- Two of these hold a coolant reservoir down on a steel deck, also when the chiller is carried or tipped.
- Datum: the deck's top face, at the middle of the reservoir's width.
- Reservoir with its foam: 182 mm wide. The top of its 6 mm roof foam lies at 121 mm and is to be pressed down by 1 mm.
- Deck: tapped M4 holes 102 mm to each side. Its upturned edges are 116 mm from the middle.
- A round well stands on the reservoir's roof. Its wall comes within 9.4 mm of each strap's centre line, and its rim overhangs the strap 20 mm higher up.
- A cable-tie mount is stuck to the left side, 97 mm up.
- Load: the filled reservoir weighs about 3.2 kg. Upside down, each strap takes 3.2 × 9.81 / 2 = 16 N.
- Dry inside the cabinet, 4,000 a year.

A strip of 1 mm galvanised steel with four bends is enough for 16 N. Each foot takes 8 N at 10.5 mm from its screw. Across the 9.5 mm of metal left beside the hole, that gives 6 × 8 × 10.5 / 9.5 = 53 MPa. The top is worked harder. With 16 N spread over its 183 mm, it would see 16 × 183 / 8 = 366 N·mm if its ends turned freely. The bent corners take 16 × 183 / (4 × (2 × 120 / 183 + 3)) = 170 N·mm of that, as in a frame on hinged feet. The middle keeps 196 N·mm, or 6 × 196 / 14 = 84 MPa. Soft galvanised sheet yields from about 140 MPa, so both places hold. The top bows by some 2 mm under this load, so upside down the reservoir shifts a little but stays held. The push of the squeezed foam comes on top and is to be tested.

The strip is 14 mm wide, so its edge stays 2.4 mm clear of the well's wall. Its sides are 182 mm apart inside and just touch the foam. The underside of the top is at 120 mm, 1 mm lower than the free foam, so the strap keeps the reservoir pressed down without a spring or an adjuster.

The feet turn outwards and are 17 mm long. That puts the 4.5 mm holes 10 mm from the upright, where a screwdriver comes straight down beside the reservoir, and leaves 7 mm to the deck's upturned edge.

Laser cutting and a press brake make it without a special tool, and the zinc needs no further coating indoors.

CAD program (FreeCAD, mm):

```python
"""Tank strap. Holds the reservoir down on its pad"""

import FreeCAD as App
import Part
from FreeCAD import Vector

SKIN = 1
M4_CLEAR = 4.5
DECK_Z = 283
TANK = (170, 190, 110)
FOAM = 6
PAD_SQUEEZE = 1
TANK_Z = DECK_Z + FOAM - PAD_SQUEEZE
TANK_TOP = TANK_Z + TANK[2]
STRAP_W = 14
STRAP_FOOT_X = 102


def both(x, *others):
    return [(side * x, v) for side in (1, -1) for v in others]


def fillet_bends(shape, corners, radius):
    """Round the edges across the strap that run through the (x, z) corners."""
    edges = [e for e in shape.Edges
             if any((e.CenterOfMass - Vector(cx, 0, cz)).Length < 0.001 for cx, cz in corners)]
    return shape.makeFillet(radius, edges)


# x and top are on the middle of the sheet
x, foot, top = TANK[0] / 2 + FOAM + SKIN / 2, STRAP_FOOT_X + 7, TANK_TOP + FOAM - PAD_SQUEEZE - DECK_Z + SKIN / 2
x_in, x_out = x - SKIN / 2, x + SKIN / 2
top_in, top_out = top - SKIN / 2, top + SKIN / 2

outline = [
    (-foot, 0), (-x_in, 0), (-x_in, top_in), (x_in, top_in), (x_in, 0), (foot, 0),
    (foot, SKIN), (x_out, SKIN), (x_out, top_out), (-x_out, top_out), (-x_out, SKIN), (-foot, SKIN),
]
points = [Vector(px, -STRAP_W / 2, pz) for px, pz in outline]
strap = Part.Face(Part.makePolygon(points + points[:1])).extrude(Vector(0, STRAP_W, 0))

# Inside of the bends, then outside
strap = fillet_bends(strap, both(x_out, SKIN) + both(x_in, top_in), SKIN)
strap = fillet_bends(strap, both(x_in, 0) + both(x_out, top_out), 2 * SKIN)

for hx, hy in both(STRAP_FOOT_X, 0):
    strap = strap.cut(Part.makeCylinder(M4_CLEAR / 2, 3 * SKIN, Vector(hx, hy, -SKIN)))

result = strap
Part.show(result)
```
